- Stationary pin on which an intermediate gear turns, inside a two-part aluminium gear case filled with grease.
- Datum: the inner half's wall; the outer half's wall is 8 mm away.
- Inner half: blind 8 mm bore, 5.6 deep. Outer half: blind 8 mm bore, 4.8 deep.
- The gear's sintered bronze bush has an 8 mm bore and lies from 1 to 7 mm.
- 572 N at most, square to the pin, at 37 rpm.
- The outer half is fitted last, over the pin, and must come off again for service without pulling it out.
- Yearly need: 480.

The pin has to stay in one case half and let go of the other, so it has two diameters. The first 5.6 mm measure 8.02 mm and press into the inner bore. The rest is 7.97 mm: free to run in the bush, and free to slip into the outer half.

At 18 mm long it leaves 0.4 mm at the bottom of the outer bore, so the case closes on its joint and not on the pin. Both ends are chamfered to find their bores.

Supported on both sides, it hardly bends: 572 N between supports 13 mm apart gives about 1,860 N mm, or 37 MPa. Wear matters more. The bush presses with 572 / (8 × 6) = 12 MPa at slow speed, where grease films are thin. I therefore turn the pin from stainless 420, harden it and grind it.

The model, in build123d:

```python
"""Arm idler pin."""

import functools
import math
from build123d import *

EDGE = 0.4  # edge break of turned pieces
SLIP = 0.03
TIGHT = 0.02
ROOM_FROM = 87.5
ARM_PIN = (8, 18)
ARM_PIN_AT = 81.9


def outline(points, plane=Plane.XY):
    """A closed sketch; a third number rounds that corner, or chamfers it if it is negative."""
    if sum(a[0] * b[1] - b[0] * a[1] for a, b in zip(points, points[1:] + points[:1])) < 0:
        points = points[::-1]
    with BuildSketch(plane) as sketch:
        Polygon(*[p[:2] for p in points], align=None)
        for u, v, size in (p for p in points if len(p) > 2 and p[2]):
            corner = sketch.vertices().sort_by_distance((u, v, 0))[0]
            fillet(corner, size) if size > 0 else chamfer(corner, -size)
    return sketch.sketch


def half_section(outside, inside=(), start=0, edge=EDGE, root=0):
    """For a turned piece: steps (diameter, where it ends) outside and inside, all from start, with its edges broken; root rounds its inside corners."""
    def run(steps):
        ends = [start] + [z for _, z in steps]
        return [(d / 2, z - start) for (d, _), a, b in zip(steps, ends, ends[1:]) for z in (a, b)]
    points = run(outside) + run(inside or [(0, outside[-1][1])])[::-1]
    corners = []
    for a, b, c in zip(points[-1:] + points, points, points[1:] + points[:1]):
        convex = (b[0] - a[0]) * (c[1] - b[1]) > (b[1] - a[1]) * (c[0] - b[0])
        shorter = min(math.dist(a, b), math.dist(b, c))
        corners.append((*b, -min(edge, round(0.35 * shorter, 1)) if convex and b[0] and shorter > 0.3 else root * (not convex)))
    return outline(corners, Plane.XZ)


@functools.cache
def make_arm_idler_pin():
    """Tight in the inner case, free in the bush and the outer case.

    z starts at the pin's inner end, so the inner half's wall lies at z = 5.6. ROOM_FROM and ARM_PIN_AT
    place that wall and that end from the machine's centre plane.
    """
    d, long = ARM_PIN
    with BuildPart() as pin:
        revolve(half_section([(d + TIGHT, ROOM_FROM - ARM_PIN_AT), (d - SLIP, long)]), Axis.Z)
    return pin.part


result = make_arm_idler_pin()
```
